A welded robot frame has two 25 mm square side rails with 375 mm between their inner faces, and the same cross piece joins them at the front end and near the rear, 200 a year in all. Measured from its middle, the front one holds two M6 bolts at ±110, halfway up its front face, and has a suspension plate welded beneath it at ±62.5 that pulls down on one side and pushes up on the other with 1.6 kN in a skid. The rear one carries a damper lug under it at ±165 with 0.5 kN each; both are welded in at their ends and live outdoors.

The skid couple at the front sets the section. The rails answer it with 1,600 x 125 / 375 = 533 N each, which bends the piece by 67 N m at the plate's ears. A 25 x 25 x 2 tube has about 1,230 mm3, so that is 54 MPa, low for S355. It also matches the rails' height, so the top of the frame stays level.

It is sawn square to 375 mm, drilled, welded and powder coated with the frame.

Two 9 mm holes in one wall, 220 apart, take M6 rivet nuts, since a 2 mm wall is too thin to tap. In the front piece they lie halfway up the side, where vertical bending puts almost no stress. The rear piece is the same part turned so that its holes face down. There they stay open, and drain a tube that the welds would otherwise close.

The part in build123d (millimetres):

```python
"""End member, along z from one end, so that its middle is at z = 187.5; the holes are in the +y wall.

In the front one that wall faces forward, and has rivet nuts for the two M6 bolts; in the rear one it faces down, and the open holes drain the tube.
"""

from build123d import *

UP = (0, 0, 1)
HANGER_Y = 110
TUBE, TUBE_WALL, TUBE_R = 25, 2, 3
FRAME_Y = 200
RIVET_HOLE = 9
CUT = Mode.SUBTRACT


def outline(points, plane=Plane.XY):
    """A closed sketch; a third number rounds that corner."""
    with BuildSketch(plane) as sketch:
        with BuildLine():
            Polyline(*[p[:2] for p in points], close=True)
        make_face()
        for x, y, r in (p for p in points if len(p) == 3):
            fillet(sketch.vertices().sort_by_distance((x, y, 0))[0], r)
    return sketch.sketch


def rounds(d, z0, z1, at=((0, 0),), plane=Plane.XY, mode=Mode.ADD, taper=0):
    """Round bosses from z0 to z1 above the plane."""
    with BuildSketch(plane.offset(z0)) as sketch:
        with Locations(*at):
            Circle(d / 2)
    extrude(sketch.sketch, amount=z1 - z0, taper=taper, mode=mode)


def holes(d, z0, z1, at=((0, 0),), plane=Plane.XY):
    rounds(d, z0, z1, at, plane, CUT)


def block(x, y, z, r=0, mode=Mode.ADD):
    """A block between pairs of coordinates (one number: that wide about the middle), its upright edges rounded by r."""
    (x0, x1), (y0, y1), (z0, z1) = [v if isinstance(v, tuple) else (-v / 2, v / 2) for v in (x, y, z)]
    plan = [(*p, r) if r else p for p in ((x0, y0), (x1, y0), (x1, y1), (x0, y1))]
    extrude(outline(plan, Plane.XY.offset(z0)), amount=z1 - z0, dir=UP, mode=mode)


CROSS_L = 2 * FRAME_Y - TUBE
length = CROSS_L
w = TUBE
h = TUBE
wall = TUBE_WALL
r = TUBE_R
drilled = [(RIVET_HOLE, CROSS_L / 2 + s * HANGER_Y) for s in (-1, 1)]
through = ()

with BuildPart() as part:
    block(w, h, (0, length), r)
    block(w - 2 * wall, h - 2 * wall, (0, length), r - wall, CUT)
    for d, z in drilled:
        holes(d, -h, 0, [(0, z)], Plane.XZ)
    for d, z in through:
        holes(d, -h, h, [(0, z)], Plane.XZ)

result = part.part
```
